- Represents the swept disc of a three-bladed wind turbine, 3.1 m across at full size, on a 1:50 model. Seen from a few metres it should read as a turbine.
- It turns by hand on a fixed 4 mm shoulder, 6 mm long, between a 6 mm screw head in front and a flat 8 mm face behind.
- An O-ring of 4 mm bore and 2 mm cord lies on the rear face and needs a squeeze of about a fifth.
- It must stay at any angle it is left at, without drifting under its own weight.
- Its neighbours' centres are 82.5 mm to the side.
- Wind: 0.1 N. Splashes.
- Needed each year: 3.

At 1:50 the disc is 62 mm across, which leaves over 20 mm to the next one. A rim 2.5 mm wide and 3 mm thick draws the circle, and three blades at equal angles make it a turbine. Equal angles also balance it, so the O-ring has only the wind and a touch to resist.

The hub sets the friction. It is 4.4 mm thick on a 6 mm shoulder, which leaves 1.6 mm for the 2 mm cord: a squeeze of a fifth. Its 8 mm diameter covers the whole O-ring. The bore is 4.3 mm, so a printed hole still turns freely on the 4 mm shoulder.

Blades taper from 5 x 4 mm on the ring's axis to 3 x 2.4 mm in the middle of the rim. They leave the hub at 4.7 x 3.8 mm, strongest where a finger's push bends them most. Rim, blades and hub are sintered in one piece in PA12, with no joints to bond at this size. The rim's edges are rounded.

The model, in FreeCAD:

```python
"""Ring. The swept disc of a wind turbine: rim, hub and three tapered blades."""

import FreeCAD as App
import Part
from FreeCAD import Vector

PRINT_PLAY = 0.3
LEAD_IN = 0.3
RING_D, RIM_WIDTH, RIM_T, HUB_D, HUB_T = 62, 2.5, 3, 8, 4.4
SPOKES, SPOKE_ROOT, SPOKE_TIP = 3, (5, 4), (3, 2.4)  # width and thickness
SHOULDER_D = 4


def mouths(part, d, ends=(0, -1)):
    """The mouths of the upright bores of that diameter: lowest (0), highest (-1) or both."""
    circles = [e for e in part.Edges if isinstance(e.Curve, Part.Circle) and abs(2 * e.Curve.Radius - d) < 1e-3]
    levels = sorted({round(e.CenterOfMass.z, 3) for e in circles})
    return [e for end in ends for e in circles if abs(e.CenterOfMass.z - levels[end]) < 1e-3]


blade = RING_D / 2 - RIM_WIDTH / 2

base = Vector(0, 0, -RIM_T / 2)
rim = Part.makeCylinder(RING_D / 2, RIM_T, base)
rim = rim.cut(Part.makeCylinder(RING_D / 2 - RIM_WIDTH, RIM_T, base))
rim = rim.makeFillet(RIM_WIDTH / 3, [e for e in rim.Edges if isinstance(e.Curve, Part.Circle)])
rim = rim.rotated(Vector(0, 0, 0), Vector(0, 0, 1), 90)  # puts the seam under a blade

sections = []
for (width, thickness), y in ((SPOKE_ROOT, 0), (SPOKE_TIP, blade)):
    x, z = width / 2, thickness / 2
    sections.append(Part.makePolygon([
        Vector(-x, y, -z), Vector(x, y, -z), Vector(x, y, z), Vector(-x, y, z), Vector(-x, y, -z),
    ]))
spoke = Part.makeLoft(sections, True, True)
spokes = [spoke.rotated(Vector(0, 0, 0), Vector(0, 0, 1), i * 360 / SPOKES) for i in range(SPOKES)]

hub = Part.makeCylinder(HUB_D / 2, HUB_T, Vector(0, 0, -HUB_T / 2))
part = rim.multiFuse(spokes + [hub]).removeSplitter()
part = part.cut(Part.makeCylinder((SHOULDER_D + PRINT_PLAY) / 2, HUB_T + 2, Vector(0, 0, -HUB_T / 2 - 1)))
part = part.makeChamfer(LEAD_IN, mouths(part, SHOULDER_D + PRINT_PLAY, [-1]))

result = part
Part.show(result)
```
